- Holds two battery packs upright on the floor of a mine robot. Each is 130 mm wide, 80 mm long, 170 mm high and 3.5 kg, with its edges rounded to 3 mm; they stand one behind the other.
- Datum: the hull floor, at the middle of the pair.
- Floor threads: M5, at 40 mm to each side and 89 mm ahead and behind.
- Two end stops, 110 x 17.5 x 6 mm, lie inside the tray over those threads and share their screws.
- A hold-down strap crosses the packs. Its feet land 84 mm to each side, 116 mm above the floor, and need an M5 thread each.
- Drive motors lie on both sides. They come within 77 mm of the middle and rise 105 mm above the floor.
- The packs lift out upward. The front one first slides 80 mm back.
- An emergency stop pushes the packs with about 55 N in any level direction.
- Dry, inside the hull. 12 a year.

The packs must slide, lift and still not rock, so the tray is an open channel: a floor, two walls and no fixed ends. The screwed stops close the ends.

The channel is 131 mm wide inside, half a millimetre clear of the packs on each side. It is 196 mm long, for 160 mm of packs and two 17.5 mm stops.

Sheet of 3 mm 5052 puts the walls' outer faces at 68.5 mm, 8.5 mm clear of the motors. At the top the walls fold outward over the motors into flanges that end 94 mm from the middle. Their upper face is at 116 mm for the strap, and their underside passes 8 mm above the motors.

Each flange has a self-clinching M5 nut, since 3 mm is thin for a thread that is used at every battery change.

The blank is laser-cut and takes four bends of 3 mm inside radius, flanges first and then walls.

CAD program (build123d, mm):

```python
"""Battery tray."""

from dataclasses import dataclass
from build123d import *

SHEET_T = 3  # bent over a radius of one thickness
BATTERY_SIZE = (130, 80, 170)  # each of two packs; the rear one lifts out first, and the front one then slides back and follows
BATTERY_TRAY_L = 196
BATTERY_FLANGE_X = 94
BATTERY_STRAP_X = 84
BATTERY_WALL_H = 116
BATTERY_STOP_XS, BATTERY_STOP_YS = (-40, 40), (-89, 89)
BATTERY_TRAY_SCREWS = [(x, y) for x in BATTERY_STOP_XS for y in BATTERY_STOP_YS]
CLEARANCE = {2.5: 2.9, 3: 3.4, 4: 4.5, 5: 5.5, 6: 6.6, 8: 9, 10: 11}
COUNTERBORE = {2.5: 5, 3: 6, 4: 7.5, 5: 9, 6: 11, 8: 14}
CLINCH = {3: (4.2, 6.3, 1.5), 4: (5.4, 7.9, 2), 5: (6.4, 8.7, 2)}  # self-clinching nut: hole, body, height
FLIP = Rot(180, 0, 0)


@dataclass(frozen=True)
class Holes:
    """Equal holes. Each place lies on the face, with its z pointing out of it."""
    places: list
    d: float
    depth: float
    pitch: float = 0
    blind: bool = False
    counterbore: tuple = ()
    countersink: float = 0
    reamed: bool = False

    @property
    def drill_d(self):
        return round(self.d - self.pitch, 2)

    @property
    def drill_depth(self):
        return self.depth + 3 * self.pitch * self.blind


def cleared(places, thread, depth, sunk=0, countersunk=False, deeper=0):
    return Holes(places, CLEARANCE[thread], depth, counterbore=(COUNTERBORE[thread], sunk) if sunk else (), countersink=(2.24 * thread + 2 * deeper) * countersunk)


def clinched(places, thread, t):
    """Holes in sheet that is too thin to tap; a self-clinching nut sits behind each."""
    return Holes(places, CLINCH[thread][0], t)


def drill(*groups):
    """Takes the holes out of the part that is being built."""
    for holes in groups:
        r, core = holes.d / 2, holes.drill_d / 2
        mouth = [(r, 0)]
        if holes.counterbore:
            wide, sunk = holes.counterbore
            mouth = [(wide / 2, 0), (wide / 2, -sunk), (r, -sunk)]
        if holes.countersink:
            mouth = [(holes.countersink / 2 + 0.3, 0.3), (r, r - holes.countersink / 2)]
        end = [(r, -holes.depth), (0, -holes.depth)]
        if holes.blind:
            end[1:] = [(core, -holes.depth), (core, -holes.drill_depth)] * bool(holes.pitch) + [(0, -holes.drill_depth - 0.6 * core)]
        tool = Solid.revolve(Face(Wire.make_polygon([(x, 0, z) for x, z in [(0, mouth[0][1]), *mouth, *end]])), 360, Axis.Z)
        with Locations(*holes.places):
            add(tool, mode=Mode.SUBTRACT)


def spots(points, z=0, out=1):
    return [Pos(x, y, z) * (Location() if out > 0 else FLIP) for x, y in points]


def outline(points):
    """A face through points (x, y); a third number chamfers that corner, or rounds it if negative."""
    with BuildSketch(mode=Mode.PRIVATE) as sketch:
        Polygon(*[p[:2] for p in points], align=None)
        for x, y, size in (p for p in points if len(p) > 2 and p[2]):
            corner = sketch.vertices().sort_by_distance((x, y, 0))[0]
            chamfer(corner, size) if size > 0 else fillet(corner, -size)
    return sketch.sketch


def bent(points, t):
    """Section of a sheet whose right-hand face runs through the points; inside radius t."""
    ways = [(Vector(b) - Vector(a)).normalized() for a, b in zip(points, points[1:])]
    right, left = [], []
    for point, a, b in zip(points, [ways[0], *ways], [*ways, ways[-1]]):
        across = Vector(-a.Y - b.Y, a.X + b.X) * (t / (1 + a.dot(b)))
        turning = a.cross(b).Z
        radii = (0, 0) if abs(turning) < 1e-6 else (2 * t, t) if turning > 0 else (t, 2 * t)
        right.append((*point, -radii[0]))
        left.append((point[0] + across.X, point[1] + across.Y, -radii[1]))
    return outline(right + left[::-1])


STRAP_SCREWS = [(-BATTERY_STRAP_X, 0), (BATTERY_STRAP_X, 0)]


def battery_tray_section():
    x, z = BATTERY_SIZE[0] / 2 + 0.5 + SHEET_T, BATTERY_WALL_H - SHEET_T
    return [(-BATTERY_FLANGE_X, z), (-x, z), (-x, 0), (x, 0), (x, z), (BATTERY_FLANGE_X, z)]


def battery_tray_holes():
    return [clinched(spots(STRAP_SCREWS, BATTERY_WALL_H), 5, SHEET_T), cleared(spots(BATTERY_TRAY_SCREWS, SHEET_T), 5, SHEET_T)]


with BuildPart() as tray:
    extrude(Plane.XZ * bent(battery_tray_section(), SHEET_T), BATTERY_TRAY_L / 2, both=True)
    drill(*battery_tray_holes())

result = tray.part
```
